The left foot of a dancing toy stands on this part, which at times carries the whole 3.5 N and has to survive an 850 mm drop. All places are from the ankle pin's middle, 12 mm above the floor: the steel pin, 3 mm across and 32 mm long, runs fore and aft and carries a leg 16 mm wide at its middle; a hollow boot, about 45 by 65 mm at its foot, sits 8.5 mm above the floor and is screwed on from below at 8.5 mm outboard, 13.8 mm back, and at 7 mm outboard, 19 mm forward. Its two screw bosses, 4.6 mm across, reach 1 mm lower, into this part; two ribs inside it, 14.6 mm forward and back, end 1.5 mm above the pin's middle and shut the pin in from above. Two soft grip pads, 20 by 6 mm, each button in with two 2.9 mm studs 14 mm apart, through 1.4 mm of wall, at 1 mm inboard, 20.5 mm back, and 7 mm outboard, 30 mm forward; the other foot begins beyond 23 mm inboard, and 100,000 are needed a year.

The pads must touch the floor first, so the sole's underside stays 0.4 mm above it. I mould the sole in ABS as an open tray, 49 by 68.5 mm and 8.1 mm high, with a 1.6 mm floor and a rim about 3 mm thick that takes the knocks. It stands about 2 mm out round the boot.

Two boxed cradles rise from the floor, in front of the leg and behind it. Each has a slot of about 3 mm, open at the top, into which the pin is laid. They stand 0.25 mm clear of the leg's foot, so they also keep it in place along the pin. They are hollow from above, to avoid thick lumps.

Screw tubes rise at the two boot screws, with the heads sunk from below. The pads lie in shallow recesses, where the floor is raised to leave 1.4 mm under the stud heads. Notches round the rim, except at the heel, form the tread.

The part in FreeCAD (millimetres):

```python
"""Left sole, mirrored from the right one. z = 0 is the floor, x = 0 the toy's middle and +y forward; the ankle pin's middle is at (-23, 0, 12)."""

import math

import FreeCAD as App
import Part
from FreeCAD import Vector

X, Z = Vector(1, 0, 0), Vector(0, 0, 1)
CLEAR_D = 2.4
BOSS_D, COUNTERBORE_D, TUBE_D, SEAT_T = 5, 4.7, 7.4, 1.5
PLAY = 0.25
ANKLE_X = 23
ANKLE_Z = 12
ANKLE_D = 3
ANKLE_L = 32
ANKLE_W = 16
SOLE = [(22, -27.5), (31, -25.3), (38.8, -19), (45.5, -7.5), (50.5, 7), (53.4, 20), (51, 31.5), (42, 39), (28, 41), (15, 37.5), (7, 27.5), (4.7, 12),
    (4.4, -6), (6, -19), (12, -25.5)]
SOLE_H, SOLE_LIFT, SOLE_FLOOR, SOLE_WALL, TREADS, HEEL_Y = 8.5, 0.4, 1.6, 3, 30, -22  # the heel has no treads
BOOT_SCREWS, PADS, PAD = ((31.5, -13.8), (30, 19)), ((22, -20.5), (30, 30)), (20, 6)


def peg(at, way, d, length, draft=1.0):
    """A round post or core pin: d across at its start, narrowing by the draft."""
    if not draft:
        return Part.makeCylinder(d / 2, length, Vector(at), way)
    tip = d / 2 - length * math.tan(math.radians(draft))
    return Part.makeCone(d / 2, tip, length, Vector(at), way)


def rounded(at, w, h, length, r):
    """A pad or its seat, w along x by h, going straight down from its start, with round upright corners."""
    x, y, z = at
    box = Part.makeBox(w, h, length, Vector(x - w / 2, y - h / 2, z - length))
    return box.makeFillet(r, [e for e in box.Edges if e.BoundBox.ZLength > length / 2])


def rectangle(at, w, h):
    x, y, z = at
    corners = [Vector(x + i * w / 2, y + j * h / 2, z) for i, j in ((-1, -1), (1, -1), (1, 1), (-1, 1))]
    return Part.makePolygon(corners + corners[:1])


def block(at, way, w, h, length, draft=1.0):
    """A rib or window, w along x by h at its start, narrowing by the draft."""
    lean = length * math.tan(math.radians(draft))
    end = Vector(at) + way * length
    return Part.makeLoft([rectangle(at, w, h), rectangle(end, w - 2 * lean, h - 2 * lean)], True, True)


def inset(points, by):
    """An anticlockwise outline, moved inward."""
    ways = [Vector(a[1] - b[1], b[0] - a[0], 0).normalize() for a, b in zip(points[-1:] + points[:-1], points[1:] + points[:1])]
    return [(x + by * way.x, y + by * way.y) for (x, y), way in zip(points, ways)]


def ring(points, z):
    curve = Part.BSplineCurve()
    curve.interpolate(Points=[Vector(x, y, z) for x, y in points], PeriodicFlag=True)
    return curve


def screw_way(at, way, length):
    """Clearance hole and counterbore of a tapping screw, from the face that is drawn tight toward the screw's head."""
    return [peg(Vector(at) - way * 0.5, way, CLEAR_D, SEAT_T + 1, 0), peg(Vector(at) + way * SEAT_T, way, COUNTERBORE_D, length, -0.6)]


def pad_studs(x, y):
    return [(x + s * (PAD[0] - PAD[1]) / 2, y) for s in (-1, 1)]


def make_right_sole():
    floor = SOLE_LIFT + SOLE_FLOOR
    down = Z * -1

    def edge(by, z):
        curve = ring(inset(SOLE, by), z)
        curve.setOrigin(3)  # the seam runs through a tread, so the heel's lower edge stays whole
        return Part.Wire([curve.toShape()])

    sole = Part.makeLoft([edge(0.7, SOLE_LIFT), edge(0.15, SOLE_LIFT + 0.6), edge(0, SOLE_H - 0.7), edge(0.6, SOLE_H)], True, True)
    sole = sole.cut(Part.makeLoft([edge(SOLE_WALL - 0.15, floor), edge(SOLE_WALL - 0.3, SOLE_H + 1)], True, True))
    rim = ring(SOLE, SOLE_LIFT - 0.1).toShape()
    treads = []
    for k in range(TREADS):
        at = rim.getParameterByLength(rim.Length * k / TREADS)
        point, along = rim.valueAt(at), rim.tangentAt(at)
        if point.y > HEEL_Y:
            tread = block((0, 0, 0), Z, 1.6, 1.5, 2, 5)
            tread.rotate(Vector(0, 0, 0), Z, math.degrees(math.atan2(along.y, along.x)))
            tread.translate(point)
            treads.append(tread)
    sole = sole.cut(treads)

    # Boxed cradles of the ankle pin, screw seats and the seats of the pads
    top, near, far = ANKLE_Z + ANKLE_D / 2, ANKLE_W / 2 + PLAY, ANKLE_L / 2 + PLAY
    for s in (-1, 1):
        sole = sole.fuse(block((ANKLE_X, s * (near + far + 1.2) / 2, top), down, 7.6, far + 1.2 - near, top - floor + 0.5, -0.6))
        sole = sole.cut([block((ANKLE_X, s * (near + far + 0.6) / 2, floor + 1.2), Z, 4.4, far - near - 3.2, top, -0.6),
            block((ANKLE_X, s * (near + far - 1) / 2, top - ANKLE_D), Z, ANKLE_D + 0.05, far - near + 1, 4, -0.6)])
    for x, y in BOOT_SCREWS:
        tube = peg((x, y, SOLE_H), down, TUBE_D - 0.2, SOLE_H - floor + 0.5, -0.6)
        tube.rotate(Vector(x, y, 0), Z, 27)  # the front tube's seam lies inside the cradle
        sole = sole.fuse(tube)
        sole = sole.cut([peg((x, y, SOLE_H - 1), Z, BOSS_D - 0.3, 2, 0), *screw_way((x, y, SOLE_H - 1), down, 8)])
    for x, y in PADS:
        sole = sole.fuse(rounded((x, y, floor + 1), PAD[0] + 2.8, PAD[1] + 2.8, 1.5, 4))
        sole = sole.cut([rounded((x, y, SOLE_LIFT + 1.2), PAD[0] + 0.2, PAD[1] + 0.2, 2, 2.9),
            *[peg((*at, 0), Z, 3, 5, 0) for at in pad_studs(x, y)]])
    return sole


result = make_right_sole().mirror(Vector(0, 0, 0), X)
Part.show(result)
```
